On a spraying drone the battery rides on top of the liquid tank and is exchanged by hand from the rear, between flights. The pack is 173 mm wide, 237 mm long and weighs 6.3 kg; it rests on a 2 mm foam pad and presses down with up to 150 N in a hard pull-up. Measured from the pack's centre, with the rear positive, the tank offers four M4 bosses at 113 mm to each side, 102 mm in front and 22 mm behind. Two 25 mm straps go round pack and tray, 72 mm in front and 58 mm behind. The pack must not slide forward, back or sideways. Spray and rinsing water reach the area, and 200 trays are needed a year.

The pack needs a floor and edges on four sides, which one bent sheet gives without joints. I use 2 mm 5052-H32, because it bends cleanly to a 2 mm inside radius, and anodise it all over.

The front stop is 28 mm high and the rear lip only 14 mm, so a hand lifts the pack over the lip and slides it home. Two 20 mm guides, 50 mm long, hold the sides. Every upright face leaves 1 mm to the pack, and 3 mm reliefs beside the guides let them bend without tearing.

The bosses stand wider than the pack, so two cross strips of the floor reach out to 242 mm, which leaves the screws accessible. Strap slots of 31 x 4 mm sit at the pack's flanks and keep the straps in place. Twenty-four slanted slots take about 66 g out of the floor.

The part in build123d (millimetres):

```python
"""Battery tray. The origin lies under the pack's centre, in the tray's underside, with y toward the rear. The y values of the screws, guides and straps count from the drone's centre, which lies TRAY_Y ahead of the pack's."""

from math import cos, radians, sin
from build123d import *

CLEAR = {3: 3.4, 4: 4.5, 5: 5.5}  # clearance holes, ISO 273 medium
TRAY_W, TRAY_Y, TRAY_T, TRAY_SCREWS, TRAY_EAR = 196, 118, 2, ((113, 113), (16, 140)), (242, 24)
BATTERY = (173, 237, 116)
BATTERY_PLAY = 1
TRAY_BEND, TRAY_RELIEF, TRAY_END_W, TRAY_STOP, TRAY_LIP = 2, 3, 160, 28, 14  # a stop ahead of the battery and a lip behind it, from the tray's underside
GUIDE_Y, GUIDE_W, GUIDE_H = 94, 50, 20  # and a guide at each side
STRAP_Y, STRAP_W, STRAP_T = (46, 176), 25, 1.5


def polar(r, angle):
    return r * cos(radians(angle)), r * sin(radians(angle))


TRAY_SCREW_AT = [(side * x, y) for x, y in zip(*TRAY_SCREWS) for side in (1, -1)]
STRAP_X = BATTERY[0] / 2 + STRAP_T / 2
TRAY_FLAT = [size / 2 + BATTERY_PLAY - TRAY_BEND for size in BATTERY[:2]]  # from the middle to where the bends begin
TRAY_FLANGES = (
    ((0, -TRAY_FLAT[1]), -90, TRAY_END_W, TRAY_STOP), ((0, TRAY_FLAT[1]), 90, TRAY_END_W, TRAY_LIP),
    ((TRAY_FLAT[0], GUIDE_Y - TRAY_Y), 0, GUIDE_W, GUIDE_H), ((-TRAY_FLAT[0], GUIDE_Y - TRAY_Y), 180, GUIDE_W, GUIDE_H),
)


def tray_floor():
    with BuildSketch() as floor:
        RectangleRounded(TRAY_W, 2 * TRAY_FLAT[1], 3)
        with Locations(*[(0, y - TRAY_Y) for y in TRAY_SCREWS[1]]):
            RectangleRounded(*TRAY_EAR, 8)
        fillet([v for v in floor.vertices() if abs(abs(v.X) - TRAY_W / 2) < 0.01 and abs(v.Y) < TRAY_FLAT[1] - 8], 3)
        for side in (1, -1):
            with Locations((side * TRAY_W / 2, GUIDE_Y - TRAY_Y)):
                Rectangle(TRAY_W - 2 * TRAY_FLAT[0], GUIDE_W + 2 * TRAY_RELIEF, mode=Mode.SUBTRACT)
            with Locations((side * 42, 0)):
                with GridLocations(0, 16, 1, 12):
                    SlotOverall(66, 8, rotation=side * 25, mode=Mode.SUBTRACT)
        with Locations(*[(x, y - TRAY_Y) for x, y in TRAY_SCREW_AT]):
            Circle(CLEAR[4] / 2, mode=Mode.SUBTRACT)
        with Locations(*[(side * STRAP_X, y - TRAY_Y) for y in STRAP_Y for side in (1, -1)]):
            SlotOverall(STRAP_W + 6, 4, rotation=90, mode=Mode.SUBTRACT)
    return floor.sketch


outer = TRAY_BEND + TRAY_T
with BuildPart() as tray:
    extrude(tray_floor(), amount=TRAY_T)
    for root, angle, width, high in TRAY_FLANGES:
        with BuildSketch(Plane((*root, outer), (*polar(1, angle), 0), (*polar(1, angle - 90), 0))):
            Circle(outer)
            Circle(TRAY_BEND, mode=Mode.SUBTRACT)
            Rectangle(outer, outer, align=(Align.MIN, Align.MAX), mode=Mode.INTERSECT)
            with Locations((TRAY_BEND, 0)):
                Rectangle(TRAY_T, high - outer, align=(Align.MIN, Align.MIN))
        extrude(amount=width / 2, both=True)

result = tray.part
```
